A rotary feed-through brings air and signals to the turning tool flange of a robot wrist, and its outer ring must be kept from turning along. This bracket ties the ring to the wrist body. Distances run from the wrist centre along the flange's axis, and outward from that axis. The body has a flat seat 54 mm out, with M4 threads at 104 and 116 mm along. The ring's rear face lies 140.5 mm along, with M4 threads 68 and 80 mm out. Between them the flange turns within a 49 mm radius. Allow 5 Nm for seal drag and hose pull, in oily air, and plan for 300 a year.

Seat and ring face are square to each other, so an angle of bent sheet joins them: one leg 42.5 mm long on the body, the other 33 mm on the ring. It lies on the outside of the seat and stays 5 mm clear of the turning flange.

At 74 mm from the axis 5 Nm becomes 68 N, pushing sideways on the second leg. That twists the first leg with about 68 × 19 = 1300 Nmm. A strip 20 mm wide and 2 mm thick then sees 1300 / (20 × 2² / 3) = 49 MPa in shear. At 1 mm it would be four times that, beyond what 304 bears.

Stainless needs no coating, which would chip under the screw heads. The strip is laser-cut with four 4.5 mm holes and bent once, with a 2 mm inside radius.

The part in FreeCAD (millimetres):

```python
"""Torque arm."""

import math
import FreeCAD as App
import Part
from FreeCAD import Vector

CLEAR = {3: 3.4, 4: 4.5, 5: 5.5, 6: 6.6, 8: 9, 10: 11, 12: 13.5, 16: 17.5, 20: 24}

FLANGE_X = 158
NOSE_R = 56
TORQUE_THREADS = (104, 116)  # torque arm screws, along x
FEED_L = 18
FEED_THREADS = (68, 80)  # torque arm screws, along y


def bent(start, end, line, thickness, radius):
    """An L-shaped strip that follows line, with its thickness to the left, and runs from start to end along z."""
    (x0, y0), (x1, y1), (x2, y2) = line
    t, outer = thickness, radius + thickness
    cx, cy = x1 - outer, y1 + outer
    c = math.sqrt(0.5)

    def at(x, y):
        return Vector(x, y, start)

    edges = [
        Part.LineSegment(at(x0, y0), at(cx, y1)),
        Part.Arc(at(cx, y1), at(cx + outer * c, cy - outer * c), at(x1, cy)),
        Part.LineSegment(at(x1, cy), at(x2, y2)),
        Part.LineSegment(at(x2, y2), at(x2 - t, y2)),
        Part.LineSegment(at(x2 - t, y2), at(x1 - t, cy)),
        Part.Arc(at(x1 - t, cy), at(cx + radius * c, cy - radius * c), at(cx, y1 + t)),
        Part.LineSegment(at(cx, y1 + t), at(x0, y0 + t)),
        Part.LineSegment(at(x0, y0 + t), at(x0, y0)),
    ]
    wire = Part.Wire([e.toShape() for e in edges])
    return Part.Face(wire).extrude(Vector(0, 0, end - start))


TORQUE_ARM_T = 2

x, y = FLANGE_X + 0.5 - FEED_L, NOSE_R - 2
p = bent(-10, 10, [(98, y), (x, y), (x, 87)], TORQUE_ARM_T, TORQUE_ARM_T)

holes = [Part.makeCylinder(CLEAR[4] / 2, TORQUE_ARM_T + 2, Vector(u, y - 1, 0), Vector(0, 1, 0)) for u in TORQUE_THREADS]
holes += [Part.makeCylinder(CLEAR[4] / 2, TORQUE_ARM_T + 2, Vector(x + 1, u, 0), Vector(-1, 0, 0)) for u in FEED_THREADS]
p = p.cut(holes)

result = p
Part.show(result)
```
